Design the rear half of a wall-mounted motor starter that is hosed down (Type 4X). Datum: centre of its back, z forward, in mm.

A 225 × 273 device panel rests at z 14 on M5 screws at x ±104.8, y ±130.2. The cover lands at z 164, with M5 screws at ±135, ±160. It carries a foam ring 7.5 thick, lying 6.3 to 13.3 outside a 251 × 302 opening with 17 corner radii. The foam's face is at z 166 and needs 25 to 40% squeeze.

Seven 5 mm cover pins drop 10 mm down the axis x −150, z 159, starting at y −132 to 132 every 44. The lowest is 16 long and clipped underneath. A 7 mm padlock shackle passes at x 149.5, y 0. M6 screws at ±85, ±130 in the back carry all 5.4 kg. We build 4,000 a year.

Hose water rules out any fixing through the shell, so every insert sits in a blind hole. Behind the panel's inserts 4 mm of plastic remains, and 3 mm closes the wall inserts' holes. The holes are 6.4 mm for M5 and 8 mm for M6, as common heat-set inserts need. Forced into holes of 6 mm and 7 mm, which are 0.4 mm and 1 mm too narrow, the inserts would push up melt and strain the polycarbonate. The bosses leave at least 2.6 mm of wall around the holes. Polycarbonate V0 insulates and cannot rust, and injection moulding forms bosses, sealing tongue and hinge sockets in one piece. Walls are 3.5 mm and the floor 4 mm, with 1° of draft.

A tongue 4.4 mm high enters the foam by 4.4 − 2 = 2.4 mm, or 32% of 7.5 mm. Then the cover lands, so overtightened screws cannot crush the foam. The 4 mm flange turns back into a skirt, 14 mm deep in all, which stiffens it over the 320 mm between cover screws.

Hinge sockets are 5.3 mm for the 5 mm pins. Each opens forward over 3 mm of its length and backward over the other 10 mm, so the mould needs no slide there. The padlock eye is 8.5 mm, tapering to 8.3 mm. Eight T-slots and two latch loops complete the moulding.

The model, in CadQuery:

```python
"""Base."""

import cadquery as cq

CENTRE = [(0, 0)]
DRAFT, GUIDE_DRAFT = 1, 0.5


def corners(x, y):
    return [(-x, y), (x, y), (x, -y), (-x, -y)]


WIDTH, HEIGHT, CORNER_R, RIM = 284, 334, 7, 164
ROOM_W, ROOM_H, ROOM_R = 251, 302, 17
WALL, FLOOR, FLANGE, SKIRT = 3.5, 4, 4, 14
TONGUE_IN, TONGUE_OUT, TONGUE_H = 8.5, 11, 4.4  # outward from the room
COVER_SCREWS = corners(135, 160)
T_SLOT_X, T_SLOT_Y, T_SLOT_DEPTH = 104, 129, 115
HINGE_X = -150
HINGE_DROP = 5
HINGE_Z = RIM - HINGE_DROP
KNUCKLES, KNUCKLE_PITCH, KNUCKLE_W = 7, 44, 13
HINGE_YS = [(k - (KNUCKLES - 1) / 2) * KNUCKLE_PITCH for k in range(KNUCKLES)]
SOCKET_D = 5.3
SOCKET_WINDOW = 3
EYE_X, EYE_D, LATCH_YS, LATCH_W = 149.5, 8.5, (-70, 70), 22
WALL_SCREWS = corners(85, 130)  # M6 inserts in the back
PANEL_T = 2
PANEL_Z = 16
PANEL_SCREWS = corners(104.8, 130.2)


def drafted(sketch, z0, z1, at=CENTRE, draft=DRAFT):
    """Extrudes a sketch from z0 to z1, narrowing by the draft, at each place."""
    solid = cq.Workplane(origin=(0, 0, z0)).placeSketch(sketch).extrude(z1 - z0, taper=draft).val()
    return cq.Workplane().pushPoints(at).eachpoint(lambda loc: solid.moved(loc))


def slab(w, h, z0, z1, at=CENTRE, r=0, draft=DRAFT):
    plan = cq.Sketch().rect(w, h)
    if r:
        plan = plan.vertices().fillet(r)
    return drafted(plan, z0, z1, at, draft)


def post(d, z0, z1, at=CENTRE, draft=DRAFT):
    return drafted(cq.Sketch().circle(d / 2), z0, z1, at, draft)


def room(out):
    """The outline of the box's room, moved outward."""
    return cq.Sketch().rect(ROOM_W + 2 * out, ROOM_H + 2 * out).vertices().fillet(ROOM_R + out)


def shifted(points, by):
    return [(x + by[0], y + by[1]) for x, y in points]


def knuckle(profile):
    """A hinge knuckle along y, drafted both ways from the hinge's axis."""
    return (
        slab(40, KNUCKLE_W, 0, 20)
        .union(slab(40, KNUCKLE_W, 0, -20))
        .intersect(cq.Workplane("XZ").placeSketch(profile).extrude(KNUCKLE_W, both=True))
    )


def padlock_eye():
    return (
        cq.Sketch()
        .polygon([(-9, -15), (28, 0), (-9, 15), (-9, -15)])
        .vertices(">X")
        .fillet(11)
    )


t_slots = [
    cq.Location((x, y, 0), (0, 0, 1), 0 if y > 0 else 180)
    for x, y in corners(T_SLOT_X, ROOM_H / 2)
]
t_slots += [
    cq.Location((x, y, 0), (0, 0, 1), 90 if x < 0 else -90)
    for x, y in corners(ROOM_W / 2, T_SLOT_Y)
]
profile = (
    cq.Sketch()
    .polygon(
        [(-7, -HINGE_DROP), (9, -HINGE_DROP), (9, HINGE_DROP), (-7, HINGE_DROP), (-7, -HINGE_DROP)]
    )
    .vertices("<X")
    .fillet(4.5)
)
socket = (
    knuckle(profile)
    .cut(cq.Workplane("XZ").circle(SOCKET_D / 2).extrude(KNUCKLE_W / 2, both=True))
    # The socket opens to front and back in turn, so that it needs no slide
    .cut(slab(SOCKET_D, SOCKET_WINDOW, 0, HINGE_DROP, [(0, (KNUCKLE_W - SOCKET_WINDOW) / 2)], draft=0))
    .cut(slab(SOCKET_D, KNUCKLE_W - SOCKET_WINDOW, 0, -HINGE_DROP, [(0, -SOCKET_WINDOW / 2)], draft=0))
    .cut(slab(3.2, 8, -HINGE_DROP, 2, [(6, 0)]))
)

part = drafted(room(WALL), RIM, 0).faces("<Z").edges().fillet(6)
part = part.union(slab(28, 21, RIM, RIM - T_SLOT_DEPTH - WALL, t_slots, r=4))
# flange with its skirt
flange = (
    slab(WIDTH, HEIGHT, HINGE_Z, RIM, r=CORNER_R)
    .union(slab(WIDTH, HEIGHT, HINGE_Z, RIM - SKIRT, r=CORNER_R))
    .cut(slab(WIDTH - 6, HEIGHT - 6, RIM - SKIRT, RIM - FLANGE, r=CORNER_R - 3))
)
inside = drafted(room(0), RIM, FLOOR).faces("<Z").edges().fillet(2.5)
part = (
    part.union(flange)
    .union(post(12, RIM - FLANGE, RIM - SKIRT, COVER_SCREWS))
    .union(drafted(room(TONGUE_OUT), RIM, RIM + TONGUE_H))
    .cut(drafted(room(TONGUE_IN), RIM + TONGUE_H, RIM))
    .cut(inside)
    .cut(slab(9, 10, RIM, RIM - T_SLOT_DEPTH, t_slots, draft=GUIDE_DRAFT))
    .cut(
        slab(
            21,
            4.5,
            RIM,
            RIM - T_SLOT_DEPTH,
            [t * cq.Location((0, 4.25, 0)) for t in t_slots],
            draft=GUIDE_DRAFT,
        )
    )
)

# Hinge, padlock eye and latch loops
hinge = (
    cq.Workplane()
    .pushPoints([(HINGE_X, y - KNUCKLE_W / 2, HINGE_Z) for y in HINGE_YS])
    .eachpoint(lambda loc: socket.val().moved(loc))
)
loops = [(WIDTH / 2 + 0.8, y) for y in LATCH_YS]
part = (
    part.union(hinge)
    .union(drafted(padlock_eye(), HINGE_Z, RIM, [(EYE_X, 0)]))
    .cut(post(EYE_D, RIM, HINGE_Z, [(EYE_X, 0)]))
    .union(slab(8, LATCH_W, HINGE_Z, RIM, shifted(loops, (0.7, 0)), r=2))
)
for side in (-9, 9):
    part = part.cut(slab(3.6, 14, HINGE_Z + side, HINGE_Z, loops))

# Blind seats for the inserts
part = (
    part.cut(post(6.4, RIM, RIM - 10, COVER_SCREWS, draft=0))
    .union(post(12, FLOOR, PANEL_Z - PANEL_T, PANEL_SCREWS))
    .cut(post(6.4, PANEL_Z - PANEL_T, FLOOR, PANEL_SCREWS, draft=0))
    .union(post(14, FLOOR, 12.5, WALL_SCREWS))
    .cut(post(8, 0, 9.5, WALL_SCREWS, draft=0))
)

result = part
```
